Eighteen M12 cap screws clamp the cast aluminium link of a robot to its shoulder reducer, each with a preload of 50 kN. Their heads are 18 mm across and the holes in the link 13.5 mm. We want a part under the heads that keeps the pressure on the aluminium below 150 MPa. About the shoulder axis, twelve screws lie on a radius of 105 mm, at 7° and 21° to each side of three directions 120° apart; six lie on 84 mm, at 9° to each side of the same directions. The machined seat is 234 mm across, and an oil plug 21 mm across stands in its centre. The joint passes 8,000 N m at most and is seldom opened. One per robot, 1,500 a year.

Bare heads would press 50,000 N on 111 mm² of aluminium, or 450 MPa. Loose washers would have to be small, because the two rows stand only 21 mm apart. One ring under all eighteen heads avoids that and goes in as a single piece.

Thickness sets how far the pressure spreads. With 5 mm, at 45°, it comes to about 110 MPa under a lone screw and 130 MPa where the rows stand close. With 3 mm it would be about 170 MPa, over the limit.

The ring is 232 mm across with a 146 mm bore. That is 11 mm beyond the screw centres, so every 9 mm head radius lies fully on steel, and the ring drops into its 234 mm seat. It is laser-cut from S355 plate, with 13 mm holes.

The model, in FreeCAD:

```python
"""A2 clamp ring. Spreads the preload of the output screws on the cast aluminium: about 130 MPa at most, at 50 kN a screw."""

import math
import FreeCAD as App
import Part
from FreeCAD import Vector


def polar(r, angle):
    return r * math.cos(math.radians(angle)), r * math.sin(math.radians(angle))


def threes(across, *angles):
    """Three like groups on one circle."""
    return tuple(polar(across / 2, third + a) for third in (0, 120, 240) for a in angles)


out_at = threes(210, -21, -7, 7, 21) + threes(168, -9, 9)
out_screw = 12
CLAMP_RING_T, CLAMP_RING_RIM = 5, 11

radii = [round(math.hypot(*at)) for at in out_at]
ring = Part.makeCylinder(max(radii) + CLAMP_RING_RIM, CLAMP_RING_T)
bore = Part.makeCylinder(min(radii) - CLAMP_RING_RIM, CLAMP_RING_T)
holes = [Part.makeCylinder(out_screw / 2 + 0.5, CLAMP_RING_T, Vector(x, y, 0)) for x, y in out_at]

result = ring.cut([bore] + holes)
Part.show(result)
```
